- Locks a 2.15 kg slide-in drone battery; the hand that grips the battery's handle must release it with a finger.
- Datum: foot of the battery's rear wall; y rearward, z up.
- Guide: a vertical channel in the handle, 14.6 mm wide, from y = 0 to 6.6. A slot for the finger piece is open from z = 78.5 to 88. The grip's inner face is at y = 35.
- Spring: 5.6 mm across, 24 mm long, under a fixed lug at z = 44 to 50. The lug is 5.6 mm wide and also limits the downward travel.
- Tray: floor at z = -2, with a pocket 16 mm wide down to z = -6.5. The battery arrives over a ramp, moving toward -y.
- Lift: 5 mm. Hold 65 N rearward.
- Dust, rain, gloves; 200 a year.

One sliding piece does both jobs: its nose locks the tray and its top is the trigger.

The shank is 14 x 6 mm and runs with 0.3 mm of play on each side. Locked, the nose reaches z = -6, so 4 mm of it stands in the pocket. The 65 N then press on 14 x 4 mm, little more than 1 MPa. Lifted by 5 mm, it clears the floor by 1 mm. Its leading face is bevelled, so the ramp lifts it and the battery locks without a touch.

The trigger is a 4 mm thick shelf that reaches to y = 30, with a small lip at its end to keep a gloved finger on it. It leaves 5 mm to the grip.

A window 6.2 mm wide and 30 mm high holds the spring and the fixed lug. Its lower edge takes the spring's push; its upper edge lands on the lug.

Sintered PA12 slides well, and this L shape needs no tool at 200 a year.

CAD program (FreeCAD, mm):

```python
"""Battery bolt. The forefinger of the hand that takes the handle lifts its trigger; its nose rides up the tray's ramp and drops into the keeper."""

import FreeCAD as App
import Part
from FreeCAD import Vector

HANDLE = (46, 96)
HANDLE_BAR = 8
BOLT_W, BOLT_T, BOLT_PLAY, BOLT_REACH, BOLT_TRAVEL, TRIGGER_L, TRIGGER_T = 14, 6, 0.3, 6, 5, 30, 4
BOLT_SPRING_Z = 20
BOLT_SPRING_L = 24
BOLT_SPRING_D = 5.6
BOLT_LUG = 6
TRIGGER_Z = HANDLE[1] - HANDLE_BAR - BOLT_TRAVEL - TRIGGER_T

front, back, top = BOLT_PLAY, BOLT_PLAY + BOLT_T, TRIGGER_Z + TRIGGER_T
side = [(front, 2 - BOLT_REACH), (back - 1.5, -BOLT_REACH), (back, -BOLT_REACH), (back, TRIGGER_Z), (TRIGGER_L - 6, TRIGGER_Z), (TRIGGER_L - 2, TRIGGER_Z - 3),
        (TRIGGER_L, TRIGGER_Z - 3), (TRIGGER_L, top), (front, top)]
points = [Vector(-BOLT_W / 2, y, z) for y, z in side]
bolt = Part.Face(Part.makePolygon(points + points[:1])).extrude(Vector(BOLT_W, 0, 0))
bolt = bolt.makeFillet(0.4, [e for e in bolt.Edges if e.BoundBox.XLength > BOLT_W / 2])

spring_w = BOLT_SPRING_D + 2 * BOLT_PLAY
bolt = bolt.cut(Part.makeBox(spring_w, 3 * BOLT_T, BOLT_SPRING_L + BOLT_LUG,
                             Vector(-spring_w / 2, -3 * BOLT_T / 2, BOLT_SPRING_Z)))

result = bolt
Part.show(result)
```
